Two circuit boards need a carrier at the front of a robot's frame, and the frame needs a brace in the same place. Measure x from the middle and z from the floor. Two upright aluminium profiles, 30 mm square with an 8 mm slot in front, stand at x ±103 from z 195 to 570. A push on the robot can load their tops with 120 N sideways.

Board one is 190 × 112, centred at z 315, with M3 holes at x ±90, z 264 and 366, and at (0, 351), (−40, 289) and (40, 311). Board two is 190 × 70, centred at z 412, with holes at x ±90, z 382 and 442, and at (−23, 412). Their backs lie 10 mm ahead of the profiles. Three cable bundles pass rearward at z 475, x −45, 0 and 45, each in a 30 mm snap bushing. A splash cover's M4 studs reach the slots at x ±103, z 295 and 449. Indoor air, some damp. 100 a year.

One flat plate does both jobs. A sheet screwed to both profiles is stiff in its own plane, so it stops them swaying sideways. 120 N at the top of 375 mm posts makes 45 Nm. Over the 206 mm between the posts that is 218 N a post, or 109 N along the post on each of two M6 screws, and about 150 N with the sideways share.

The plate is 236 mm wide, flush with the outer faces of the profiles, and runs from z 255 to 500 to take in both boards and the cable holes. The M6 holes are at z 268 and 486, near its ends.

It is laser-cut DC01 steel, 2 mm thick, and zinc plated against damp. Self-clinching standoffs 10 mm long go into drilled 4.2 mm holes from behind, so no loose nuts sit under the boards. The splash cover's studs pass through 4.5 mm holes into the slots and add four more ties.

The part in build123d (millimetres):

```python
"""Board tray."""

import functools
from build123d import *

CLEAR = {3: 3.4, 4: 4.5, 5: 5.5, 6: 6.6, 8: 9}  # ISO 273, medium
STANDOFF_D = 4.2
BUSH_HOLE = 30  # snap bushing for cables
POST = 30
POST_X = 103
BOARD_EDGE = 5
POWER_BOARD, POWER_Z, POWER_POSTS = (190, 112), 315, [(0, 36), (-40, -26), (40, -4)]
CONTROL_BOARD, CONTROL_Z, CONTROL_POSTS = (190, 70), 412, [(-23, 0)]
BOARD_TRAY_Z, BOARD_TRAY_T, BOARD_TRAY_SCREWS = (255, 500), 2, (268, 486)
TRAY_BUSHES = [(-45, 475), (0, 475), (45, 475)]
SPLASH_POSTS = [(x, z) for x in (-POST_X, POST_X) for z in (295, 449)]
UP = (0, 0, 1)
RIGHT = (1, 0, 0)
REAR = (0, 1, 0)
CUT, ADD = Mode.SUBTRACT, Mode.ADD


def shifted(points, centre):
    return [(x + centre[0], y + centre[1]) for x, y in points]


def both(half):
    return (-half, half)


def push(sketch, span, axis="z", mode=ADD):
    """Extrudes a sketch over a span of an axis. The sketch's x and y are the other two axes, in the order x, y, z."""
    plane, way = {"x": (Plane.YZ, RIGHT), "y": (Plane.XZ, REAR), "z": (Plane.XY, UP)}[axis]
    extrude(Pos(Vector(way) * span[0]) * (plane * sketch), span[1] - span[0], dir=way, mode=mode)


def block(u, v, span, radius=0, axis="z", mode=ADD):
    with BuildSketch() as outline, Locations((sum(u) / 2, sum(v) / 2)):
        size = (abs(u[1] - u[0]), abs(v[1] - v[0]))
        RectangleRounded(*size, radius) if radius else Rectangle(*size)
    push(outline.sketch, span, axis, mode)


def rods(d, points, span, axis="z", mode=ADD):
    with BuildSketch() as circles, Locations(*points):
        Circle(d / 2)
    push(circles.sketch, span, axis, mode)


def holes(d, points, span, axis="z"):
    rods(d, points, span, axis, CUT)


def corners(size):
    return [(x, y) for x in both(size[0] / 2 - BOARD_EDGE) for y in both(size[1] / 2 - BOARD_EDGE)]


def tray_standoffs():
    return shifted(corners(POWER_BOARD) + POWER_POSTS, (0, POWER_Z)) + shifted(corners(CONTROL_BOARD) + CONTROL_POSTS, (0, CONTROL_Z))


def tray_screws():
    return [(x, z) for x in both(POST_X) for z in BOARD_TRAY_SCREWS]


@functools.cache
def make_board_tray():
    """Braces the front posts; its y is the height above the floor"""
    span = (0, BOARD_TRAY_T)
    with BuildPart() as part:
        block(both(POST_X + POST / 2), BOARD_TRAY_Z, span, 5)
        holes(BUSH_HOLE, TRAY_BUSHES, span)
        holes(CLEAR[6], tray_screws(), span)
        holes(STANDOFF_D, tray_standoffs(), span)
        holes(CLEAR[4], SPLASH_POSTS, span)
    return part.part


result = make_board_tray()
```
